A light plastic hood covers a drone's deck, and two of these hold down its tail while the front snaps shut; the user lifts the front and tilts the hood off without tools. Take zero at the deck's top face, y rearward from the hook's bearing line: the deck is 1.5 mm thick and has a slot 17 mm wide from y = −10.65 to 0.35. The hood's inner wall, if carried down to the deck, would stand at y = 5.2; it leans forward 8° from upright and begins 3 mm above the deck. The hood weighs about 0.15 kg, and its rebound after a hard landing pulls each hook with up to 15 N. Rain and sunlight reach it; 200 are needed a year.

The hook has to hold against a lift yet let go when the hood is tilted, so its toe does both jobs. The toe reaches 5.5 mm rearward under the deck, and its upper face slopes away at 20°, which gives it room to swing out.

Over its whole depth the hook is 8.5 mm long, so it drops through the 11 mm slot and then slides back to bear, with 0.35 mm of play. Below the deck it keeps 0.25 mm of clearance.

I print it solid in ASA, which stands sunlight. It lies on its side, so the layers follow the hook's shape and no layer joint crosses the toe.

It is 14 mm wide. The stem through the deck is 3 mm thick, and 15 N at the toe's tip, 7 mm from the stem's middle, bends it with about 5 MPa. Above the deck, a face from 3 to 10 mm high leans at the hood's 8° and is bonded to its wall.

CAD program (CadQuery, mm):

```python
"""Canopy hook. Bonded inside the canopy's tail; its sloping toe reaches under the deck, and slides out when the canopy is tilted far."""

import math
import cadquery as cq

PLATE = 1.5
CANOPY_RIM = [(90, -150), (110, -109), (75, -64), (75, 78), (110, 116), (90, 148)]
CANOPY_WALL = 1.8
CANOPY_DRAFT = 8
TAIL_LIFT = 3
CATCH_H = 10
HOOK_Y = 141
HOOK_W = 14
HOOK_REACH = 5.5
HOOK_SLOPE = 20
UNDER_DECK = -PLATE - 0.25

wall, lean = CANOPY_RIM[-1][1] - CANOPY_WALL - HOOK_Y, math.tan(math.radians(CANOPY_DRAFT))
toe = UNDER_DECK - HOOK_REACH * math.tan(math.radians(HOOK_SLOPE))
hook = (
    cq.Workplane("YZ")
    .polyline([
        (-3, toe - 1.6),
        (HOOK_REACH, toe - 1.6),
        (HOOK_REACH, toe),
        (0, UNDER_DECK),
        (0, 0.4),
        (wall - TAIL_LIFT * lean, TAIL_LIFT),
        (wall - CATCH_H * lean, CATCH_H),
        (wall - CATCH_H * lean - 1.6, CATCH_H),
        (-3, 4),
    ])
    .close()
    .extrude(HOOK_W / 2, both=True)
)

result = hook
```
